At the rear of a servomotor, a lid has to close the room of the angle sensor against dust and splashing water (IP64), yet come off with hand tools when the sensor is adjusted. The housing offers a flat face about 55 mm square with a 49 mm bore, its mouth chamfered 0.4 mm wide and 1 mm deep; measured from the bore's axis, four M3 threads 7.5 mm deep lie at (±24, ±14.5), and long keys for the mounting screws pass the lower corners at (±22.3, -22.3). Parts inside stay 7 mm short of the face, 29 mm is free behind it, no load acts beyond handling, and 20,000 are needed a year.

A seal that doesn't depend on screw force suits a lid that is reopened, so an O-ring sits on a spigot instead of under the face. The spigot is 48.92 mm across and 4.5 mm long, which stays clear of the parts inside. Its groove leaves 1.2 mm for a 1.5 mm cord, a squeeze of 20%.

The cover is die-cast in A380. The spigot is hollow and the end wall 2.4 mm thick, so the walls stay even. Only the joint face, spigot and groove are turned. The four screw holes are cast with draft and need no drilling.

The plate is 4 mm thick, so M3 x 10 screws reach 6 mm into the housing. Its corners are notched for the keys.

The O-ring holds the lid even with the screws out. Two notches 6 mm wide and 1.2 mm deep in the lower edge take a blade, and both end outside the spigot.

The model, in FreeCAD:

```python
"""End cover."""

import FreeCAD as App
import Part
from FreeCAD import Vector
import math

HALF = 27.5
STOCK = 0.4  # on cast faces that are machined
LEAD_IN = 0.4
BEYOND = 45  # a radius outside every casting
TIE_OUT, TIE_SIDE = 24, 14.5
CLEARANCE = {2.5: 2.9, 3: 3.4}
REAR_NOTCH = 19
NOTCH_R = 3
COVER_T = 4
HOUSING_BORE_D = 49
COVER_SCREWS = [(x, y) for x in (-TIE_OUT, TIE_OUT) for y in (TIE_SIDE, -TIE_SIDE)]
COVER_EDGE_R = 0.8
COVER_SPIGOT = 4.5
COVER_WALL = 2.4
COVER_HOLLOW_R = 21
PRY_SIDE, PRY_IN, PRY_WIDTH, PRY_DEPTH = 11, 24.5, 6, 1.2  # two notches underneath for a blade
GROOVE_WIDTH = 2
GROOVE_DEPTH = 1.2
GROOVE_LAND = 1.3


def polar(r, degrees):
    return r * math.cos(math.radians(degrees)), r * math.sin(math.radians(degrees))


def turned_by(corners, degrees):
    """The corners (x, y, radius) turned about the origin."""
    c, s = polar(1, degrees)
    return [(x * c - y * s, x * s + y * c, *radius) for x, y, *radius in corners]


def outline(corners, z=0):
    """A closed wire at height z through corners (x, y) or (x, y, radius)."""
    points = [Vector(x, y, z) for x, y, *_ in corners]
    arcs, ends = [], []
    for k, (point, (_, _, *radius)) in enumerate(zip(points, corners)):
        if not radius:
            arcs.append(None)
            ends.append((point, point))
            continue
        back = (points[k - 1] - point).normalize()
        ahead = (points[(k + 1) % len(points)] - point).normalize()
        half_angle = back.getAngle(ahead) / 2
        reach = radius[0] / math.tan(half_angle)
        middle = point + (back + ahead).normalize() * (radius[0] / math.sin(half_angle) - radius[0])
        ends.append((point + back * reach, point + ahead * reach))
        arcs.append(Part.Arc(ends[-1][0], middle, ends[-1][1]).toShape())
    edges = []
    for arc, a, b in zip(arcs, ends, ends[1:] + ends[:1]):
        if arc:
            edges.append(arc)
        if (a[1] - b[0]).Length > 1e-6:
            edges.append(Part.LineSegment(a[1], b[0]).toShape())
    return Part.Wire(edges)


def revolved(corners):
    """Half a section (r, z) revolved about Z."""
    face = Part.Face(outline(corners))
    face.rotate(Vector(0, 0, 0), Vector(1, 0, 0), 90)
    return face.revolve(Vector(0, 0, 0), Vector(0, 0, 1), 360)


def ring_section(inner_r, outer_r, z0, z1):
    """Half the section of a ring."""
    return [(inner_r, z0), (outer_r, z0), (outer_r, z1), (inner_r, z1)]


def notched_corner(half, notch, notch_r, edge_r):
    return [(half, notch, edge_r), (notch, notch, notch_r), (notch, half, edge_r)]


def notched_square(half, notch, notch_r, edge_r):
    """The motor's section: a square whose corners leave room for the mounting screws."""
    return [c for k in range(4) for c in turned_by(notched_corner(half, notch, notch_r, edge_r), 90 * k)]


def faced_off(cut, way):
    """What a cut on an end takes away; way is +1 at the rear and -1 in front."""
    far = cut[0][1] + 2 * way
    return [*cut, (cut[-1][0], far), (cut[0][0], far)]


COVER_SPIGOT_R = (HOUSING_BORE_D - 0.08) / 2
COVER_CUT = [(COVER_HOLLOW_R - 1, -COVER_SPIGOT), (COVER_SPIGOT_R - LEAD_IN, -COVER_SPIGOT), (COVER_SPIGOT_R, LEAD_IN - COVER_SPIGOT), (COVER_SPIGOT_R, 0),
             (BEYOND, 0)]
COVER_GROOVE_R, COVER_GROOVE = HOUSING_BORE_D / 2 - GROOVE_DEPTH, (-GROOVE_LAND - GROOVE_WIDTH, -GROOVE_LAND)


def pry_notches():
    draft = (STOCK + PRY_DEPTH) * math.tan(math.radians(5))
    y = -PRY_IN - PRY_WIDTH / 2
    notches = []
    for x in (-PRY_SIDE, PRY_SIDE):
        wires = []
        for z, inset in ((-STOCK, 0), (PRY_DEPTH, draft)):
            h, r = PRY_WIDTH / 2 - inset, 1 - inset
            wires.append(outline([(x - h, y - h, r), (x + h, y - h, r), (x + h, y + h, r), (x - h, y + h, r)], z))
        notches.append(Part.makeLoft(wires, True, True))
    return notches


def end_cover_casting():
    front, r = -COVER_SPIGOT - STOCK, COVER_SPIGOT_R + STOCK
    draft = (COVER_T + STOCK) * math.tan(math.radians(2.3))
    casting = Part.makeLoft([
        outline(notched_square(HALF, REAR_NOTCH, NOTCH_R, 1.5), -STOCK),
        outline(notched_square(HALF - draft, REAR_NOTCH - draft, NOTCH_R + draft, 1.5 - draft), COVER_T),
    ], True, True)
    casting = casting.makeFillet(COVER_EDGE_R, [e for e in casting.Edges if e.CenterOfMass.z > COVER_T - 0.01])
    casting = casting.cut(pry_notches())
    # Hollow spigot
    casting = casting.fuse(revolved([(0, front), (r, front), (r + 0.2, -STOCK), (0, -STOCK)])).removeSplitter()
    casting = casting.cut(revolved([(0, front), (COVER_HOLLOW_R, front), (COVER_HOLLOW_R - 0.5, COVER_T - COVER_WALL, 1.2), (0, COVER_T - COVER_WALL)]))
    holes = [Part.makeCone(CLEARANCE[3] / 2 + 0.25, CLEARANCE[3] / 2 - 0.1, COVER_T + STOCK, Vector(x, y, -STOCK)) for x, y in COVER_SCREWS]
    return casting.cut(holes)


cover = end_cover_casting()
cover = cover.cut(revolved(faced_off(COVER_CUT, -1)))
cover = cover.cut(revolved(ring_section(COVER_GROOVE_R, BEYOND, *COVER_GROOVE)))

result = cover.removeSplitter()
Part.show(result)
```
